Fitters must be able to tell a gripper's type while it is mounted, so its top face carries a label. Positions are in millimetres from the centre of that face, x across and y along.

- Flat, black anodised aluminium; the right edge begins to break at x = 25.2. Left of x = -4.1 the face steps down to a seat for sensor brackets, which must stay free.
- Keep clear of two air ports for #10-32 fittings, with 5.3 mm mouths, at (0, 0) and (8.1, 21.3), and of a plugged hole with a 3.9 mm mouth at (8.1, -21.3).
- Coolant, oily hands and wiping, up to 120 °C.
- It must not add noticeably to the height.
- 1,000 a year.

The free area lies to the right of the middle port, between the other port and the plug. A label of 16.5 x 33.5 mm, stuck on with its centre at (13.7, -1), fills it. It stays 2.8 mm from the middle port's mouth, 2.9 mm from the other port's, 1.6 mm from the plugged hole's and 3.2 mm from the broken edge. The fittings need more room than the mouths: the usual #10-32 fitting has an 8 mm hexagon, 9.2 mm over its corners. These clear the film by 0.8 mm at the middle port and 0.9 mm at the other. With the label 2 mm higher, those at the other port would reach 1.1 mm over it.

Polyester film 0.1 mm thick resists coolant and wiping and hardly adds to the height. It is self-adhesive and cut on a steel-rule die. A blank film would tell no type, so the film is clear and the type is printed on its back, where wiping can't reach it: black letters 3 mm high, mirrored so that they read from the front. A light grey ground covers them, without which they wouldn't show on the black face, and the adhesive goes on last. The corners have a 3 mm radius, since a sharp corner lifts first when the face is wiped.

CAD program (CadQuery, mm):

```python
"""Type label. The origin is the middle of its underside, which is stuck on at (13.7, -1) from the centre of the gripper's top face."""

import cadquery as cq

FILM_T = 0.1  # clear, with the type printed on its back and a light grey ground behind it
TYPE_LABEL = (16.5, 33.5, 3)


def label(width, length, corner):
    return (
        cq.Workplane("XY")
        .rect(width, length)
        .extrude(FILM_T)
        .edges("|Z")
        .fillet(corner)
    )


result = label(*TYPE_LABEL)
```
